Four guard rails stand on the robot's front and also serve as grips when its nose cover and hatch lid are lifted off together. You are designing one rail; all four are the same, 80 a year.

The front foot stands on the nose cover, which is zero. The rear foot stands on the lid, 235 mm away in plan and 55.6 mm higher. Both surfaces are level, and each has a 9 mm hole reached from below. The nose cover is only 3 mm aluminium sheet, so a collar 34 mm wide and 7 mm high, a part of its own, is welded round the front foot to spread its load. The lid's front edge is about 100 mm behind the front foot. A gloved hand needs 70 mm of free height over the lid. A firefighter may lean on the top from the side with 500 N. It is hosed down and scraped along walls, so it must have no sharp corners and nothing for a hose to catch on.

A single bent bar gives a smooth rail with no joints in the grip. I use solid 20 mm round bar, since each end can then be tapped M8 for a screw from below. A tube would need plugs.

The bar's centre line rises to 150 mm. That leaves 150 - 10 - 55.6 = 84 mm over the lid for a glove. At the front it sweeps up with a 130 mm radius, so a hose slides over it. At the rear a 72 mm radius brings it down to the lid.

The tighter bend stretches the outer fibre by 10 / 72 = 14 %. Bar in the T6 temper is likely to crack at that, so I choose 6061-T4. It is still strong enough: half of 500 N on the 150 mm leg gives 37.5 N m and 48 MPa.

A straight piece of at least 20 mm remains at each foot for the 19 mm deep thread. Both ends are tapped after bending.

The part in FreeCAD (millimetres):

```python
"""Rail."""

import math

import FreeCAD as App
import Part
from FreeCAD import Vector

PITCH = {3: 0.5, 4: 0.7, 5: 0.8, 6: 1, 8: 1.25, 10: 1.5, 12: 1.75, 16: 2, 20: 2.5}  # ISO metric coarse
FOAM_FITTED = 1.6
NOSE_Z = 452
BAY_TOP = 492
RIM_T = 8
LID_T = 6
LID_LOW = BAY_TOP + RIM_T + FOAM_FITTED
LID_Z = LID_LOW + LID_T
RAIL_D, RAIL_SPAN, RAIL_TOP, RAIL_FRONT_R, RAIL_REAR_R = 20, 235, 602, 130, 72


def drilled(shape, places, d, depth, point=False):
    for place in places:
        shape = shape.cut(Part.makeCylinder(d / 2, depth, place))
        if point:
            shape = shape.cut(Part.makeCone(d / 2, 0, 0.3 * d, place + Vector(0, 0, depth)))
    return shape


def tapped(shape, places, size, depth):
    """Blind threads, drilled three pitches deeper."""
    shape = drilled(shape, places, size, depth)
    return drilled(shape, places, round(size - PITCH[size] + 0.001, 1), depth + 3 * PITCH[size], point=True)


high, step = RAIL_TOP - NOSE_Z, LID_Z - NOSE_Z
c45 = math.cos(math.radians(45))

front_low = Vector(0, 0, high - RAIL_FRONT_R)
front_mid = Vector(RAIL_FRONT_R * (1 - c45), 0, high - RAIL_FRONT_R * (1 - c45))
front_high = Vector(RAIL_FRONT_R, 0, high)
rear_high = Vector(RAIL_SPAN - RAIL_REAR_R, 0, high)
rear_mid = Vector(RAIL_SPAN - RAIL_REAR_R * (1 - c45), 0, high - RAIL_REAR_R * (1 - c45))
rear_low = Vector(RAIL_SPAN, 0, high - RAIL_REAR_R)

path = Part.Wire([
    Part.LineSegment(Vector(0, 0, 0), front_low).toShape(),
    Part.Arc(front_low, front_mid, front_high).toShape(),
    Part.LineSegment(front_high, rear_high).toShape(),
    Part.Arc(rear_high, rear_mid, rear_low).toShape(),
    Part.LineSegment(rear_low, Vector(RAIL_SPAN, 0, step)).toShape(),
])
profile = Part.Wire([Part.Circle(Vector(0, 0, 0), Vector(0, 0, 1), RAIL_D / 2).toShape()])
piece = path.makePipeShell([profile], True, False)
piece = tapped(piece, [Vector(0, 0, 0), Vector(RAIL_SPAN, 0, step)], 8, 19)

result = piece
Part.show(result)
```
